The front frame of a wall cabinet covers a box 508 wide and 1,422 high, carries the door and lets cooling air through. All positions are from its centre. Eight 1/4-20 screws hold it to clip nuts at x = ±241.5, y = ±268 and ±585.5; the box may hang slightly out of true, so allow at least 1 mm of adjustment. The door is 322 x 845 mm, centred, and shuts flush. It hangs on three hinges at y = 323, -107.5 and -323, whose leaves, 80 mm long, are spot-welded behind the right-hand side from x = 173 to 204. A 60 N pull may act at the door's edge. A folded steel jamb, 50 mm wide and 880 mm long, is spot-welded behind each long side of the opening, from x = ±130.5 to ±180.5, and the door shuts on both. Each end needs at least 200 cm² of air openings that stop a 12 mm ball. Baffles will lie behind them: four at each end, covering x = ±161. Their troughs start at y = 470, 522, 574 and 626 and slope back for 36 mm, followed by a 16 mm return lip; a 12 mm flange before each start is welded to the frame. It works indoors, in public view. Output is 4,000 a year.

A flat sheet is enough here, but only with the jambs behind it. The box's lips reach just 22 mm under its edges, and the clip nuts hold it 0.6 mm off them. Alone, a side strip (91.5 x 2.5³ / 12 = 119 mm⁴) would bow by 60 x 536³ / (48 x 210,000 x 119) = 7.7 mm if the 60 N pull came midway between two screws. The jamb on the lock side cuts this bow to about a tenth; the other, notched for the hinges, does somewhat less. The sheet is 2.5 mm mild steel, punched on a turret press and painted. No dedicated die is needed for a part this long, and the cut edges are brushed before painting.

The opening is 325 x 848 mm, which leaves 1.5 mm round the door. Side strips of 91.5 mm remain, wide enough for hinges and screws.

Screw holes of 9.5 mm round 6.35 mm screws allow 1.6 mm of adjustment each way.

The air openings are slots of 151.5 x 6.5 mm, which stop the 12 mm ball. Three rows at 12.7 mm pitch fit over each baffle, in two columns that end 2 mm inside it. That makes 24 slots at each end: 24 x 151.5 x 6.5 = 236 cm². The 15 mm web between the columns keeps the strips from being long and weak.

The part in build123d (millimetres):

```python
"""Trim."""

import math
from build123d import *

SIDES = (-1, 1)
UP = (Align.CENTER, Align.CENTER, Align.MIN)
DRAFT = 1
BOX_W = 508
BOX_L = 1422
TRIM_T = 2.5
TRIM_R = 3
TRIM_HOLE_X, TRIM_HOLE_Y, TRIM_HOLE_D = 241.5, (-585.5, -268, 268, 585.5), 9.5
OPENING_W, OPENING_L, OPENING_R = 325, 848, 5
VENT_L, VENT_W, VENT_GAP, VENT_Y = 151.5, 6.5, 15, 473
VENT_PITCH, VENT_SLOTS, VENT_GROUP_PITCH, VENT_GROUPS = 12.7, 3, 52, 4
WELD_MARKS, WELD_MARK_D, WELD_MARK_DEPTH = [(177, 28), (171, 45)], 5.5, 0.2  # x, and distance to each side of the lower hinge
HINGE_Y = (323, -107.5, -323)


def boss(d, zs, draft=DRAFT, radius=0):
    """A round boss or core pin that has its full size at the first z and narrows toward the second, where a radius rounds it."""
    height = abs(zs[1] - zs[0])
    radii = (d / 2, d / 2 - height * math.tan(math.radians(draft)))
    with BuildPart() as cone:
        with Locations((0, 0, min(zs))):
            Cone(*(radii if zs[1] > zs[0] else radii[::-1]), height, align=UP)
        if radius:
            fillet(cone.edges().sort_by(Axis.Z)[-1 if zs[1] > zs[0] else 0], radius)
    return cone.part


def quad(x, y, middle=0):
    """Four points about (0, middle)."""
    return [(sx * x, middle + sy * y) for sy in SIDES for sx in SIDES]


TRIM_HOLES = [(s * TRIM_HOLE_X, y) for s in SIDES for y in TRIM_HOLE_Y]
VENT_GROUP_Y = [VENT_Y + g * VENT_GROUP_PITCH for g in range(VENT_GROUPS)]
VENTS = [p for y in VENT_GROUP_Y for k in range(VENT_SLOTS) for p in quad((VENT_GAP + VENT_L) / 2, y + k * VENT_PITCH + VENT_W / 2)]

with BuildPart() as trim:
    with BuildSketch():
        RectangleRounded(BOX_W, BOX_L, TRIM_R)
        RectangleRounded(OPENING_W, OPENING_L, OPENING_R, mode=Mode.SUBTRACT)
        with Locations(*VENTS):
            Rectangle(VENT_L, VENT_W, mode=Mode.SUBTRACT)
        with Locations(*TRIM_HOLES):
            Circle(TRIM_HOLE_D / 2, mode=Mode.SUBTRACT)
    extrude(amount=TRIM_T)
    with Locations(*[(x, HINGE_Y[-1] + s * dy) for x, dy in WELD_MARKS for s in SIDES]):  # dents that the spot welder's electrode leaves
        add(boss(WELD_MARK_D, (TRIM_T, TRIM_T - WELD_MARK_DEPTH), 45), mode=Mode.SUBTRACT)

result = trim.part
```
